We need the two long beams of a solar-panel cleaning robot, 200 a year, one design for front and rear (the rear one is turned half round). Measure y from mid-length, x outward from the deck's handle holes, z down from the deck's underside, which rests on the beam.

- End plates: inner faces at y ±546. Their M8 screws sit in 20.4 mm square plugs with 2 mm collars, each held by an M5 cross screw at y ±493 from inside.
- Above: M8 handle bolts at ±507; an M5 deck knob at −23 (front) or +23 (rear), whose rivet nut sits in the lower wall.
- Inside, at x −12.5: tray rivets, 4 mm, at 150, 255 and 410 (front) or the negatives (rear), z 12.5; a sensor on M4 rivet nuts at 436 and 476, z 17.5.
- Below, at z 25: guard rivets, 4 mm, at 0 and ±270; M6 rivet nuts for the tracks at x 3, y ±307 and ±368.

Each handle pulls up with 300 N; take the load at mid-length. Outdoors, wet.

The deck and the guard fix the height at 25 mm, and the plugs want a square hole, so this is stock square tube, 25 × 25 × 2 mm, in 6063-T6. It leaves 21 mm inside for a 20.4 mm plug. Sawn to 1,088 mm, it ends 2 mm short of each end plate, where the plug's collar sits.

All holes are drilled in a jig, each through one wall only. The deck-knob and tray holes are repeated on both halves, so that the same piece serves in front and behind. The tube is then anodised against the wet.

The worst section is at the knob holes, 23 mm from the middle, where the top wall loses 6.6 mm and the bottom 7 mm. There 300 N × 484 mm = 145 N·m acts on about 1,020 mm³, which gives 142 MPa. That is close to what the alloy's minimum yield allows, but the real load is spread along the beam.

The model, in FreeCAD:

```python
"""Cross member. The origin is the tube's middle and z points up, so the brief's z is 12.5 - z."""

import FreeCAD as App
import Part
from FreeCAD import Vector

SKIN = 1.5
DECK_Z = 165
DECK_KNOB_Y = -23
HANDLE_Y = 507
TUBE, TUBE_WALL, TUBE_X = 25, 2, 142
TUBE_Z = DECK_Z - SKIN - TUBE / 2
FRAME_Y = 546
PLUG_CROSS = 53
PLUG_COLLAR = 2
MEMBER_Y = FRAME_Y - PLUG_COLLAR
TRAY_RIVETS = (-130, -25, 130)
RIB_PITCH = 270
INNER_RIBS = (-RIB_PITCH, 0, RIB_PITCH)
SENSOR_HOLES = 40
SIDE_SENSOR_Y, SIDE_SENSOR_Z = 456, TUBE_Z - 5  # the sensor on each cross member looks down outside one track
GAUGE = 640
TRACK_PLATE = 3
TRACK_GAP = 58
TAB_HOLE = 19
TAB_X = 145
TAB_YS = [side * (GAUGE / 2 + start + TAB_HOLE) for side in (1, -1) for start in (-TRACK_GAP / 2 - TRACK_PLATE, TRACK_GAP / 2)]
CASE_Y = 280
LEFT = (-1, 0, 0)
UP = (0, 0, 1)
DOWN = (0, 0, -1)


MEMBER_HOLES = [  # size, place and face; +x is outward, and one piece serves in front and behind
    *[(d, (0, side * y, 0), face) for side in (1, -1) for d, y, face in ((9, HANDLE_Y, UP), (6.6, DECK_KNOB_Y, UP), (7, DECK_KNOB_Y, DOWN), (6, FRAME_Y - PLUG_CROSS, LEFT))],
    *[(4.1, (0, side * (CASE_Y + y), 0), LEFT) for side in (1, -1) for y in TRAY_RIVETS],
    *[(4.1, (0, y, 0), DOWN) for y in INNER_RIBS], *[(9, (TAB_X - TUBE_X, y, 0), DOWN) for y in TAB_YS],
    *[(6, (0, SIDE_SENSOR_Y + side * SENSOR_HOLES / 2, SIDE_SENSOR_Z - TUBE_Z), LEFT) for side in (1, -1)],
]


def square_bar(size):
    return Part.makeBox(size, 2 * MEMBER_Y, size, Vector(-size / 2, -MEMBER_Y, -size / 2))


member = square_bar(TUBE).cut(square_bar(TUBE - 2 * TUBE_WALL))
for d, spot, face in MEMBER_HOLES:
    member = member.cut(Part.makeCylinder(d / 2, TUBE, Vector(*spot), Vector(*face)))

result = member
Part.show(result)
```
